The two swept fins of the drone are open at the top and need a rounded end. Air loads there are a few newtons; knocks against van doors are what it will meet, along with sun and rain.

Measure from the leading edge where the fin's skins end. The chord there is 275 mm and the section about 24 mm thick, with 1 mm skins. The leading edge is swept 53°. The rudder's hinge line crosses 180 mm back, swept 29°; the rudder swings 25° each way and its top stands 23 mm above the skins' ends. Inside, the foam core and the rear web stop 9 mm below the skins' ends, and the web's front face is about 150 mm back there. The fin narrows upwards and is closed round the tip: this is bonded into one skin, and the other skin goes on last.

The section is symmetrical, so one part should do for left and right: 200 a year, as light as is sensible.

A doubly curved cap in such numbers would hardly repay a mould, so it is printed in PA12 powder, which is also tough enough for knocks.

It rises 23 mm, level with the top of the rudder. The nose falls back and the section thins towards the top, so the outline ends in a curve instead of a sharp corner. The rear face stops 1.35 mm ahead of the hinge line and follows its sweep, which keeps it clear of the rudder.

Below, a spigot enters the fin by 8 mm with 0.15 mm for adhesive at each skin. It stops short of core and web, and holds the two skins' edges in line.

A pocket from below saves weight. It starts at a fifth of the chord, is 18 mm deep and leaves 1.6 mm walls in the spigot. Being open, it also lets the loose powder out.

CAD program (CadQuery, mm):

```python
"""Fin tip. x runs up the fin, y aft and z through its thickness; the leading edge where the skins end lies at (400, 3400, 0)."""

import math
import cadquery as cq

BOND = 0.15  # line of adhesive (methacrylate; epoxy on foam) between a shell and what it is bonded to
FIT = 0.05  # between flat faces that are bonded
TAIL_SIDE = (0.019, (0.06, 0.042), 0.22, 0.36, 0.056)
TAIL_WALL = 1
TIP_EDGE = 1.6  # thinnest trailing edge of a tip
TAIL_FLAP = 95
HINGE_GAP, COVE = 1.2, 19  # skins and spars stand this far from the hinge line
FIN_SPAN = 400
FIN_LEAD = (2870, 3400)
FIN_CHORD = (580, 275)
FIN_TIP_ROOM = (10, 1.6, 0.2)  # a pocket from below: its depth above the skins, its wall, the share of the chord where it starts
FIN_TIP_ROWS = [(0, 0, 0, 1, 0), (8, 14, -4, 0.95, 0), (15, 36, -8, 0.75, 0), (20, 75, -11, 0.48, 0), (23, 140, -13, 0.18, 0)]
SPIGOT = 8


def block(x0, x1, y0, y1, z0, z1):
    return cq.Workplane("XY", origin=(x0, y0, z0)).box(x1 - x0, y1 - y0, z1 - z0, centered=False)


class Panel:
    """A straight-tapered surface: x along its span, y aft, z through its thickness. side is 1 above the chord and -1 below."""

    def __init__(self, root, tip, lead, chord, upper, lower, wall, flap=0):
        self.root, self.tip = root, tip
        self.lead, self.chord = lead, chord
        self.upper, self.lower = upper, lower
        self.wall, self.flap = wall, flap

    def rate(self, pair):
        return (pair[1] - pair[0]) / (self.tip - self.root)

    def width(self, x):
        return self.chord[0] + self.rate(self.chord) * (x - self.root)

    def at(self, x, share):
        return self.lead[0] + self.rate(self.lead) * (x - self.root) + share * self.width(x)

    def sweep(self, share):
        return self.rate(self.lead) + share * self.rate(self.chord)

    def section(self, side):
        return self.upper if side > 0 else self.lower

    def point(self, x, side, t, inset=0):
        """y and z, inset below the surface: t runs 0 to 1 round the nose, and on to 2 along the straight."""
        nose, crest, last, straight, slope = self.section(side)
        c, edge = self.width(x), self.wall + FIT
        if t <= 1:
            poles = [(0, 0), (0, nose * c), (crest[0] * c, crest[1] * c + edge), *((s * c, slope * (1 - s) * c + edge) for s in (last, straight))]
            while len(poles) > 2:
                poles = [(a[0] + t * (b[0] - a[0]), a[1] + t * (b[1] - a[1])) for a, b in zip(poles, poles[1:])]
            dy, dz = poles[1][0] - poles[0][0], poles[1][1] - poles[0][1]
            y, z = poles[0][0] + t * dy, poles[0][1] + t * dz
        else:
            short = max(1.55 * inset, (2 * (inset - edge) + 0.6) / (self.upper[4] + self.lower[4]))
            y = straight * c + (t - 1) * (c - short - straight * c)
            z, dy, dz = edge + slope * (c - y), 1, -slope
        ny, nz, drift = -dz / math.hypot(dy, dz), dy / math.hypot(dy, dz), self.sweep(y / c)
        deep = inset / math.hypot(1, ny * drift)
        return self.at(x, 0) + y - deep * ny * (1 + drift ** 2), side * (z - deep * nz)

    def profile(self, x, inset=0):
        count = 2 * round(4 + 12 * self.upper[3])
        points = [self.point(x, 1, k / count, inset) for k in range(count, 0, -1)]
        points += [self.point(x, -1, k / count, inset) for k in range(count + 1)]
        sketch = cq.Workplane("YZ", origin=(x, 0, 0)).moveTo(*self.point(x, 1, 2, inset)).lineTo(*points[0])
        for middle, end in zip(points[1::2], points[2::2]):
            sketch = sketch.threePointArc(middle, end)
        return sketch.lineTo(*self.point(x, -1, 2, inset)).close().val()

    def body(self, x0, x1, inset=0):
        return cq.Workplane(obj=cq.Solid.makeLoft([self.profile(x, inset) for x in (x0, x1)], True))

    def hinge(self, x, aft=0):
        """y of a line that lies aft of the hinge line, measured square to it."""
        return self.at(x, 1) - self.flap + aft * math.hypot(1, self.sweep(1))


FIN = Panel(0, FIN_SPAN, FIN_LEAD, FIN_CHORD, TAIL_SIDE, TAIL_SIDE, TAIL_WALL, TAIL_FLAP)


def behind_hinge(panel):
    x0, x1 = panel.root - 40, panel.tip + 40
    corners = [(x0, panel.hinge(x0, -HINGE_GAP - BOND)), (x1, panel.hinge(x1, -HINGE_GAP - BOND)), (x1, panel.at(x1, 1) + 20), (x0, panel.at(x0, 1) + 20)]
    return cq.Workplane("XY").polyline(corners).close().extrude(50, both=True)


def tip_loft(panel, rows):
    """A rounded end beyond the panel's tip."""
    wires, x, c = [], panel.tip, panel.width(panel.tip)
    lead = panel.at(x, 0)
    for out, back, short, thick, droop in rows:
        move = lambda y, z: (lead + back + (y - lead) * (c - back - short) / c, z * thick + droop)
        nose = [move(*panel.point(x, 1 if j > 0 else -1, abs(j) / 10)) for j in range(10, -11, -1)]
        low, high = (move(*panel.point(x, side, 2)) for side in (-1, 1))
        y, z, r = (low[0] + high[0]) / 2, (low[1] + high[1]) / 2, max((high[1] - low[1]) / 2, TIP_EDGE / 2)
        wires.append(
            cq.Workplane("YZ", origin=(x + (out or BOND), 0, 0))
            .spline(nose, parameters=list(range(21)))
            .lineTo(y - r, z - r)
            .threePointArc((y, z), (y - r, z + r))
            .close()
            .val()
        )
    return cq.Workplane(obj=cq.Solid.makeLoft(wires))


def plugged_tip(panel, rows, back):
    """A solid end cap with a spigot that enters the skins."""
    spigot = panel.body(panel.tip - SPIGOT, panel.tip + BOND, panel.wall + BOND).intersect(block(0, 2 * panel.tip, 0, back, -50, 50))
    return tip_loft(panel, rows).union(spigot).cut(behind_hinge(panel))


back = FIN.hinge(FIN_SPAN - SPIGOT, -COVE)
room = FIN.body(FIN_SPAN - SPIGOT - 1, FIN_SPAN + FIN_TIP_ROOM[0], FIN.wall + BOND + FIN_TIP_ROOM[1])
room = room.intersect(block(0, 2 * FIN_SPAN, FIN.at(FIN_SPAN, FIN_TIP_ROOM[2]), back - 3, -50, 50))

result = plugged_tip(FIN, FIN_TIP_ROWS, back).cut(room)
```
